This flange carries a robot joint's output into the next link's port. z = 0 is its coupling face, z into the joint.

- Port: recess Ø112 x 7.5 deep. Twelve M4 hexagon screws stand in it on radius 50, every 30° from 15°, heads 8.1 mm over corners. They stay in place while the joint comes off, and are tightened to 3 N·m from the side. A radial M4 screw at z = 3.5, 0°, fixes the angle.
- Gear ring: Ø85, face at z = 12, twelve M4 x 25 on radius 38.5, every 30° from 15°. Inside it, out to Ø63.5, the rest of the gear ends flush with that face and turns against the flange.
- Shaft seal, Ø32 x 4, at z = 7 to 11, round a Ø25 shaft.
- Wire tube's disc: Ø46 x 2.4, 0.3 below the face, four M3 on radius 18.5 from 0°. Its Ø26 hub reaches z = 6.5 and centres it in the flange.
- The housing opens Ø96.5 from z = 12.5.
- A thin sliding ring covers the gap between port and housing. It stands on the port's rim and grips 1 mm of the flange's edge.

Peak torque 207 N·m. 12,000 a year.

Screws that stay put mean keyholes: 8.6 mm holes let the heads through, and a 6.5° twist brings the shanks into 4.5 mm slots. A head's washer face may be as small as Ø5.9, and then bears on only about 7.4 mm². At 3 N·m an M4 pulls some 3,750 N, so the pressure reaches some 510 MPa, about twice the yield of 6061. C45 takes some 600 MPa under a screw head, so it carries this.

The flange is turned, then the keyholes are milled. Its rim is Ø111.9 and 8.5 mm thick, so it stands 1 mm out of the port and a spanner reaches the heads. Behind the rim a Ø90 neck clears the keyholes by 0.7 mm and passes the housing's opening.

The neck's end is bored Ø85 for 3 mm and centres the gear ring. The gear screws' heads are sunk 4.2 mm, and the tube's disc lies in a 2.7 mm recess, so nothing but the flange's own face touches the port. A stepped bore takes the shaft seal, and a relief Ø64.5 x 1 keeps the flange off the turning gear.

CAD program (build123d, mm):

```python
"""Large output flange, drawn in the joint's own frame: its coupling face, the brief's z = 0, lies at z = -79, and z runs into the joint."""

from collections import namedtuple
from functools import cache
from math import cos, hypot, radians, sin, sqrt, tan
from build123d import *

SPIGOT_PLAY = 0.12
LEAD_IN = 0.4
DRAFT = 1.5
PITCH = {2: 0.4, 2.5: 0.45, 3: 0.5, 4: 0.7, 6: 1}
CLEARANCE = {2: 2.2, 2.5: 2.7, 3: 3.4, 4: 4.5}
COUNTERBORE = {2: 4.2, 3: 6, 4: 7.5}
HEAD_UNDER, DISC_UNDER = 0.2, 0.3  # screw heads and the tube flange lie under a bolted face, so that only the face bears
CORD_CORNER = 1.4
CAP_LAP = 1.8
FLANGE_PROUD = 1  # the output flange stands out of the port and carries the sliding ring
BOARD_POST = 20
BRAKE_SUNK = 0.5
LINING_T = 0.8
PRELOAD_T = 1.5
SHIM_T = 1
HUB_FLANGE = 4.5
PIN_LENGTH = 8.5
PIN_STROKE = 2.5
ROD_OFFSET = 2.7
RING_HUB = 6.7
TUBE_SCREWS = 4
SEAL_STOP, BRIM_GAP = 1, 0.2  # the seal ring's wall behind its lip seal, and the gap between its brim and the housing
WaveSpring = namedtuple("WaveSpring", "bore d t turns free fitted newtons")
ORing = namedtuple("ORing", "bore cord")
Circlip = namedtuple("Circlip", "t groove groove_w back lug lug_w gap hole")  # DIN 471


def spaced(count, start=0.0):
    return [start + 360 * k / count for k in range(count)]


def polar(r, angle):
    return r * cos(radians(angle)), r * sin(radians(angle))


def lean(depth, angle=DRAFT):
    return depth * tan(radians(angle))


def cornered(cord):
    """How far the middle of an O-ring lies from both faces of its corner."""
    return cord * CORD_CORNER * (1 - sqrt(0.5))


class Module:
    """The levels along a module's axis that follow from its sizes."""

    def __init__(m):
        m.face_z = m.mate_z - m.recess
        m.disc_z = m.face_z + DISC_UNDER
        m.keyhole_t = m.recess + FLANGE_PROUD
        m.ring_z = m.mate_z + m.gap
        m.inner_z = m.spline_z + m.spline_w
        m.outer_z = m.inner_z + m.main_seal[2] - 0.5
        m.seal_z = m.outer_z - SEAL_STOP - m.main_seal[2]
        m.brim_z = m.front_z - BRIM_GAP
        m.hat_z = m.inner_z + m.main_bearing[2]
        m.wall_z = m.hat_z + m.hat_t
        m.front_bearing_z = m.wall_z + m.shaft_seal[2] + 1.5
        m.seat_z = m.plate_z - m.plate_t
        m.floor_z = m.plate_z - m.cup_depth
        m.spring_z = m.floor_z - 1.5
        m.hub_z = m.spring_z - m.bearing_spring.fitted
        m.rear_bearing_z = m.hub_z - m.rear_bearing[2]
        m.flange_z = m.plate_z - BRAKE_SUNK + LINING_T
        m.toothed_z = m.plate_z - BRAKE_SUNK - m.brake_t
        m.preload_z = m.toothed_z - LINING_T - PRELOAD_T
        m.shim_z = m.preload_z - m.clutch_spring.fitted - SHIM_T
        m.clip_z = m.shim_z - m.clip.t
        m.flats = m.clip.groove - 0.2
        m.pin_z = m.plate_z - BRAKE_SUNK - PIN_STROKE - PIN_LENGTH
        m.boss_z = m.pin_z + PIN_LENGTH - 0.2
        m.well_z = m.pin_z - 0.5
        m.under_z = m.well_z - 1
        m.encoder_z = (m.flange_z + HUB_FLANGE, m.flange_z + HUB_FLANGE + m.tube_bearing[2])
        m.shaft_end_z = m.encoder_z[0] - 0.5
        m.board_z = m.plate_z + BOARD_POST
        m.tube_end_z = m.encoder_z[1] + RING_HUB
        m.post_z = m.plate_z + m.cap_post
        m.rim_z = m.skirt_z + CAP_LAP
        m.solenoid_r = m.pin_r + ROD_OFFSET
        m.gear_angles = spaced(m.gear_screws, 180 / m.gear_screws)
        m.spline_screw_r = m.spline_r + 0.3
        m.hat_cord_r = (m.hat_cord.bore + m.hat_cord.cord) / 2
        m.spline_cord_r = m.spline_cord.bore / 2 + cornered(m.spline_cord.cord)
        m.housing_cord_r = (m.housing_cord.bore - SPIGOT_PLAY) / 2 + cornered(m.housing_cord.cord)
        m.standoff_angles = [*m.board_angles, m.wire_clip_angle]


class Large(Module):
    name = "Large"
    barrel_d, port_d, port_x, wall = 118, 116, 69, 3
    front_z, mate_z, gap = -61, -71.5, 5  # the housing's end, the mating port's rim, the spanner gap
    step_z = (-26, -60.4)  # the curved step in the barrel: at its sides, at port and back
    skirt_z, skirt_d, cap_z, cap_round = 44, 122, 82.5, 10
    post_r, cap_angles, cap_pocket, cap_seat_z = 48.5, spaced(4, 45), 11, 78.5
    notched = False  # the position screw passes a hole in the port's rim, not a notch
    flange_d, recess, neck_d = 112, 7.5, 90
    screw, coupling_r, coupling_angles, coupling_length = 4, 50, spaced(12, 15), 14
    keyhole_d, twist, coupling_depth, position_depth, position_length = 8.6, 6.5, 10, 4, 10
    rib, rib_rings, rib_angles, pocket_x, window = 2.2, (20, 39), spaced(12, 15), 25, 16
    spline_z, spline_d, spline_w, spline_r, mesh_d, hat_t = -67, 85, 10, 38.5, 63.5, 3  # size 25 gear
    gear_screws, bearing_r, bearing_length, output_length, spline_spigot = 12, 51, 35, 25, 4.5
    hat_brim_d, hat_cord, spline_cord, housing_cord = 89, ORing(91, 1.5), ORing(68, 1), ORing(110, 1)
    cam_screw, cam_r, cam_length = 3, 16.25, 12
    main_bearing, front_bearing, rear_bearing = (68, 110, 20.7), (40, 52, 7), (25, 37, 7)
    main_seal, shaft_seal, nose_seal = (85, 95, 5), (38, 52, 5), (25, 32, 4)
    stator_d, stator_bore, stack, stator_z, end_turns, rotor_bore = 85, 63, 23, -10, 5.5, 42
    shaft_bore, tube_d, tube_bearing, grip_d = 16, 15, (15, 21, 4), 3.7
    disc_d, disc_t, disc_r, disc_screw, disc_length = 46, 2.4, 18.5, 3, 6
    plate_z, plate_t, plate_d, plate_angles, notch = 35, 5, 107, spaced(4, 30), 14
    cup_r, cup_depth, heat_angles, encoder_d, reader_r = 38.7, 10, (54, 126), 44, 43.5
    hub_bore, sleeve_d, hub_d, spigot_d, clip = 19, 22, 30, 25, Circlip(1.2, 21, 1.3, 2.8, 4.2, 4, 3.6, 2)
    brake_d, brake_t, spoke_root, spoke_tip, spoke_blend, pin_r = 28, 2, 5.5, 2.4, 6, 33.5
    clutch_spring = WaveSpring(22.6, 29.6, 0.45, 2, 3.15, 2, 230)  # slips at 2 N m, 202 at the joint
    motor_angle, reader_angle, solenoid_angle, wire_clip_angle = 90, 180, 270, -12
    board_d, board_r, board_angles, cap_post = 104, 48, spaced(4, 60), 40
    sockets = {"J1": (22, -11, 90), "J2": (-12, -28, 180), "J3": (34, 8, 90), "J4": (12, -22, 0), "J5": (0, 19, 0), "J6": (-36, 0, 90), "J7": (11, -38, 0),
               "J8": (-14, 27, 0)}  # x, y, turn
    bearing_spring = WaveSpring(30.6, 36.6, 0.5, 3, 4, 2.3, 250)  # against 166 N of the wave generator's thrust
    rated, peak, speed = 140, 207, 150


LARGE = Large()


def broken(corners):
    """The points (r, z) of a half section; a third number is a chamfer on that corner."""
    points = []
    for before, corner, after in zip(corners[-1:] + corners[:-1], corners, corners[1:] + corners[:1]):
        r, z = corner[:2]
        for other in (before, after) if len(corner) == 3 else ():
            share = corner[2] / hypot(other[0] - r, other[1] - z)
            points.append((r + (other[0] - r) * share, z + (other[1] - z) * share))
        if len(corner) == 2:
            points.append(corner)
    return points


def outline(corners, plane=Plane.XZ):
    with BuildSketch(plane) as sketch:
        with BuildLine():
            Polyline(*broken(corners), close=True)
        make_face()
    return sketch.sketch


def around(r, angles, z=0):
    return [Rot(0, 0, a) * Pos(r, 0, z) for a in angles]


def up(z):
    return Pos(0, 0, z)


FLIP = Rot(180, 0, 0)
RADIAL = Rot(0, 90, 0)


def thread_depths(d, engaged):
    """Depths of the thread and of its drilled hole for a screw that enters so far."""
    return round(engaged + 1.6 * PITCH[d], 1), round(engaged + 3.6 * PITCH[d], 1)


@cache
def tapped(d, engaged):
    """A blind tapped hole below z = 0."""
    (thread, drilled), core = thread_depths(d, engaged), (d - PITCH[d]) / 2
    with BuildPart() as hole:
        revolve(outline([(0, 0), (d / 2, 0), (d / 2, -thread), (core, -thread), (core, -drilled), (0, -drilled - lean(core, 20))]), Axis.Z)
    return hole.part


@cache
def counterbored(d, grip, sunk):
    """A screw's hole, its head seated on z = 0."""
    with BuildPart() as hole:
        revolve(outline([(0, sunk), (COUNTERBORE[d] / 2, sunk), (COUNTERBORE[d] / 2, 0), (CLEARANCE[d] / 2, 0), (CLEARANCE[d] / 2, -grip), (0, -grip)]), Axis.Z)
    return hole.part


def head_room(d):
    return d + HEAD_UNDER


@cache
def keyhole_cutter(m):
    """Keyholes and position thread of a flange whose face lies on z = 0."""
    with BuildPart() as cutter:
        with BuildSketch():
            for a in m.coupling_angles:
                SlotArc(Edge.make_three_point_arc(*(polar(m.coupling_r, a + m.twist * t) for t in (0, 0.5, 1))), CLEARANCE[m.screw])
                with Locations(polar(m.coupling_r, a + m.twist)):
                    Circle(m.keyhole_d / 2)
        extrude(amount=m.keyhole_t)
        with Locations(Pos(m.flange_d / 2, 0, m.recess - m.position_depth) * RADIAL):
            add(tapped(m.screw, position_engaged(m)))
    return cutter.part


def position_engaged(m):
    return m.position_length - (m.port_d - m.flange_d) / 2


def output_flange_section(m):
    rim, back, pilot = (m.flange_d - SPIGOT_PLAY) / 2, m.face_z + m.keyhole_t, m.spline_z + 3
    bore, seal, relief = m.nose_seal[0] / 2 + 0.5, m.nose_seal[1] / 2, m.mesh_d / 2 + 0.5
    return [((m.disc_d + 0.4) / 2, m.face_z), (rim, m.face_z, LEAD_IN), (rim, back, 0.2), (m.neck_d / 2, back), (m.neck_d / 2, pilot, 0.2),
            (m.spline_d / 2, pilot, LEAD_IN), (m.spline_d / 2, m.spline_z), (relief, m.spline_z), (relief, m.spline_z - 1), (seal, m.spline_z - 1, LEAD_IN),
            (seal, nose_z(m)), (bore, nose_z(m)), (bore, m.disc_z + m.disc_t, LEAD_IN), ((m.disc_d + 0.4) / 2, m.disc_z + m.disc_t)]


def nose_z(m):
    return m.spline_z - 1 - m.nose_seal[2]


@cache
def make_output_flange(m):
    with BuildPart() as flange:
        revolve(outline(output_flange_section(m)), Axis.Z)
        add(up(m.face_z) * keyhole_cutter(m), mode=Mode.SUBTRACT)
        with Locations(*[at * FLIP for at in around(m.spline_r, m.gear_angles, m.face_z + head_room(m.screw))]):
            add(counterbored(m.screw, m.output_length, head_room(m.screw)), mode=Mode.SUBTRACT)
        with Locations(*[at * FLIP for at in around(m.disc_r, spaced(TUBE_SCREWS), m.disc_z + m.disc_t)]):
            add(tapped(m.disc_screw, m.disc_length - m.disc_t), mode=Mode.SUBTRACT)
    return flange.part


result = make_output_flange(LARGE)
```
